The commutator of a 230 V motor needs 24 identical conducting segments, 4.8 million a year, held in a moulded phenolic ring.

Requirements, with radii from the shaft axis and lengths from the commutator's outer end:
- Running surface at 14 mm radius; the carbon brush covers 3.75 to 14.25 mm of the length.
- Length available: 19.5 mm. The winding lies beyond.
- Segments stand 15° apart, with at least 0.4 mm between neighbours.
- The phenolic fills in from about 12.4 mm radius down to a brass bush of 7 mm radius. It must hold each segment at 25,300 rpm.
- Two 0.69 mm enamelled wires join each segment at the winding end, laid there by the winding machine and then fused by a hot electrode.
- Nothing may stand further out than 16 mm radius.
- Each brush passes 5.6 A through the segments under it.

Copper ETP carries the current and fuses well to copper wire. The section is constant, so I have it drawn as a profile and sawn to 19 mm, with no machining of its sides.

The profile leaves 0.5 mm between bars. Its root is a dovetail, 0.9 mm wide at the neck and 1.7 mm at its widest, which the phenolic locks round. A bar weighs about 1.3 g, so at 25,300 rpm it pulls 0.0013 × 0.0125 × 2,649² ≈ 114 N. Over a neck of 0.9 x 19 mm that is only 7 MPa.

The wire hook is skived from the bar's own face, 1.4 mm wide and 0.8 mm thick, so there is no joint to fail. The groove it leaves starts at 15 mm, clear of the brush track. Folded over, the hook stands 0.8 mm above the bar's face for a length of 1.6 mm, which takes the two wires side by side. It reaches 15.6 mm radius.

The part in build123d (millimetres):

```python
"""Commutator bar."""

import math
from build123d import *

BARS = 24
BAR_GAP = 0.5
COMMUTATOR_R = 14
HUB_R = 12
COMMUTATOR_LONG = 19
BAR_ROOT = [(10.2, 0.6), (10.5, 0.85), (11.3, 0.45), (HUB_R, 0.45)]  # half of the dovetail
TANG, TANG_W, TANG_LONG = 0.8, 1.4, 2.4
DOWN = (Align.CENTER, Align.CENTER, Align.MAX)


def polar(radius, angle):
    return radius * math.cos(math.radians(angle)), radius * math.sin(math.radians(angle))


def both_sides(corners):
    """Half an outline and its mirror image across X."""
    return corners + [(x, -y, *radius) for x, y, *radius in reversed(corners)]


def rounded_line(corners, close):
    """A line through corners (x, y) or (x, y, radius)."""
    wire = Wire.make_polygon([c[:2] for c in corners], close=close)
    with BuildLine() as line:
        add(wire)
        for x, y, radius in (c for c in corners if len(c) == 3):
            fillet(line.vertices().sort_by_distance((x, y))[0], radius)
    return line.wire()


def outline(corners):
    face = Face(rounded_line(corners, True))
    return face if face.normal_at().Z > 0 else Face(rounded_line(corners[::-1], True))


def bar_section():
    """A wedge of drawn copper with a dovetail root."""
    with BuildSketch() as section:
        Circle(COMMUTATOR_R)
        Circle(HUB_R, mode=Mode.SUBTRACT)
        with Locations((BAR_GAP / 2 / math.sin(math.pi / BARS), 0)):
            add(outline([(0, 0), polar(20, -180 / BARS), polar(20, 180 / BARS)]), mode=Mode.INTERSECT)
        add(outline(both_sides(BAR_ROOT)))
    return section.sketch


with BuildPart() as bar:
    with Locations((COMMUTATOR_R + TANG / 2, 0, COMMUTATOR_LONG)):  # the tang, folded over the wire
        Box(3 * TANG, TANG_W, TANG, align=DOWN)
        with Locations((TANG, 0)):
            Box(TANG, TANG_W, TANG_LONG, align=DOWN)
    extrude(bar_section(), amount=COMMUTATOR_LONG)
    with Locations((COMMUTATOR_R - TANG / 2, 0, COMMUTATOR_LONG - TANG)):  # the groove that it is skived from
        Box(TANG, TANG_W, TANG_LONG + TANG, align=DOWN, mode=Mode.SUBTRACT)

result = bar.part
```
